- Roof of a low cabinet that houses a sewing machine's control box, and floor of a narrower tower above it.
- Datum: centre of the low cabinet, X across, Y toward the back.
- Below: a sheet trough, 385 wide outside and 339 deep, with 2 mm side walls. A back sheet and a front frame close its ends and stand 2 mm higher than the side walls.
- Above: the tower's 2 mm walls, from X -177.5 to 152.5, reaching from the back edge to Y -163.5. They are welded on.
- A fan in the tower, with a 116 mm throat, cools the control box below. Nine leads up to 7 mm thick also pass between the two.
- Lint in the air. Five a year.

The plate has to carry the tower's walls yet hardly hinder air and leads. It is a 385 x 339 sheet of 2 mm DC01, which rests on the trough's side walls and comes flush with the back sheet and front frame. All its seams are then welded from outside.

One central opening of 240 x 240 serves both air and leads. Its 57,600 mm² is more than five times the fan's throat of 10,600 mm², so it doesn't choke the flow. The nearest tower wall still stands 30 mm from the opening, on solid sheet. The opening's corners have 10 mm radii, which are kinder to leads than sharp ones. The blank is laser cut, with no bends, and powder coated after welding.

CAD program (FreeCAD, mm):

```python
"""Cabinet top."""

import FreeCAD as App
import Part
from FreeCAD import Vector

SHEET = 2
LOW_W = 385
LOW_D = 345


def slab(w, h, z0, z1, r=0):
    """A centred rectangle, with round corners if r is given, extruded from z0 to z1."""
    box = Part.makeBox(w, h, z1 - z0, Vector(-w / 2, -h / 2, z0))
    if r:
        upright = [e for e in box.Edges
                   if abs(e.Vertexes[0].Z - e.Vertexes[-1].Z) > 1e-6]
        box = box.makeFillet(r, upright)
    return box


top = slab(LOW_W, LOW_D - 3 * SHEET, 0, SHEET)
top = top.cut(slab(240, 240, 0, SHEET, 10))  # air and leads

result = top
Part.show(result)
```
